An EDM tank opens at the front and both sides by two tiers that drop in front of a fixed wall. This is the tier between the fixed wall and the upper tier.

Heights are above the deck plate, with the door shut.
- It drops 160 mm and must stop 25 mm above the deck, to spare fingers. When down, it may not stand above 275 mm.
- Fixed wall: 1134 mm wide outside, rim at 242 mm. A seal on it lies at 208 to 220 mm.
- Upper tier: foot at 346 mm, inner faces 21 mm outside the fixed wall. The seal towards it lies at 376 to 388 mm.
- Both seals are 11 mm thick and are to be squeezed by 2 mm.
- The side ends run in seal grooves whose floors lie 340 mm behind the fixed wall's front.
- Oil up to 530 mm presses on the front with about 380 N. Hooks along the foot and a rib on the upper edge brace it.
- 50 a year.

With the door down the foot stands at 25 mm, so with the door up it stands at 185. A height of 230 mm takes the upper edge to 415, which is 27 mm above the upper seal. When lowered, that edge stands at 255 mm and leaves room for the rib under the 275 allowed.

The tier is one U of 3.04 mm S235, laser-cut and bent. Bent corners leave no weld seam for the seals to cross. Its outer faces stand 12 mm outside the fixed wall. That leaves 9 mm on either side of the sheet, which squeezes each 11 mm seal by 2.

The side legs are 353 mm long and end 341 mm behind the fixed wall's front, so they press 1 mm into the grooves.

I keep the sheet plain and thin because the hooks and the rib take the oil's push. They are welded on before powder coating.

CAD program (FreeCAD, mm):

```python
"""Middle tier, with the door shut. Z counts from the floor, and the deck plate's top lies at Z 570.
Y runs to the rear, and the fixed wall's front lies at Y 104."""

import FreeCAD as App
import Part
from FreeCAD import Vector

PLATE = 3.04  # sheet, 11 gauge
TANK_HALF = 567
TANK_Y = (104, 885)
TIER_STEP = 12
MIDDLE_Z = (755, 985)
MIDDLE_END = 445


def extent(span):
    return span[1] - span[0]


def tank_block(out, end, span, r):
    """A block so far outside the tank's fixed wall, its two front corners rounded."""
    half, front = TANK_HALF + out, TANK_Y[0] - out
    block = Part.makeBox(2 * half, end - front, extent(span), Vector(-half, front, span[0]))
    corners = [e for e in block.Edges
               if e.BoundBox.ZLength > extent(span) / 2 and abs(e.CenterOfMass.y - front) < 0.01]
    return block.makeFillet(r, corners)


bend = round(PLATE)  # inner radius, the thickness in whole mm
outside = tank_block(TIER_STEP, MIDDLE_END, MIDDLE_Z, bend + PLATE)
inside = tank_block(TIER_STEP - PLATE, MIDDLE_END, MIDDLE_Z, bend)

result = outside.cut(inside)
Part.show(result)
```
